A drone's computer stands on four posts above its voltage converter. This deck lies between the two, ties the posts together and keeps the leads that loop round the stack off the computer's edges.
- Datum: the centre of the post pattern. M3 studs pass at x = ±47.5 and y = ±45.2 mm.
- The converter reaches to 7 mm below the deck, from x = 16 to 52 and y = -30 to 30. It needs air from above.
- The computer is 101.6 mm square and 26 mm above; the deck should stand out past its edges.
- A mast's foot begins at y = 64 mm on one side.
- The deck is clamped between posts 6 mm across flats and carries little else.
- 12 a year.

Live boards above and below ask for an insulator, so the deck is acrylic. Being clear, it also lets students see the wiring. A laser cuts it flat in one pass.

At 125 x 120 mm it stands out 11.7 mm past the computer at the ends and 9.2 mm at the sides, and still clears the mast's foot by 4 mm. The middle is open, 92 x 80 mm, so warm air from most of the converter rises freely. What is left is a frame with strips 16.5 and 20 mm wide, enough to tie the posts.

The window's 14 mm corner radii matter: they leave about 9 mm of acrylic between each post hole and the opening, where the clamping load sits. With so little to carry, 2 mm is thick enough, and the deck weighs about 18 g. The studs need a thread lock that does not attack acrylic.

The model, in OpenSCAD:

```openscad
// Computer deck.

$fn = 96;

M3_CLEAR = 3.4;
POSTS = [for (x = [-47.5, 47.5], y = [-45.2, 45.2]) [x, y]];  // the 95 x 90.4 mm holes of a 4 inch computer board
DECK = [125, 120];
LOW_DECK_T = 2;

module rounded_rectangle(size, r) {
    offset(r)
        square([size[0] - 2 * r, size[1] - 2 * r], center = true);
}

module deck_outline() {
    difference() {
        rounded_rectangle(DECK, 3);
        for (p = POSTS)
            translate(p)
                circle(d = M3_CLEAR);
    }
}

linear_extrude(LOW_DECK_T)
    difference() {
        deck_outline();
        rounded_rectangle([92, 80], 14);  // air for the converter
    }
```
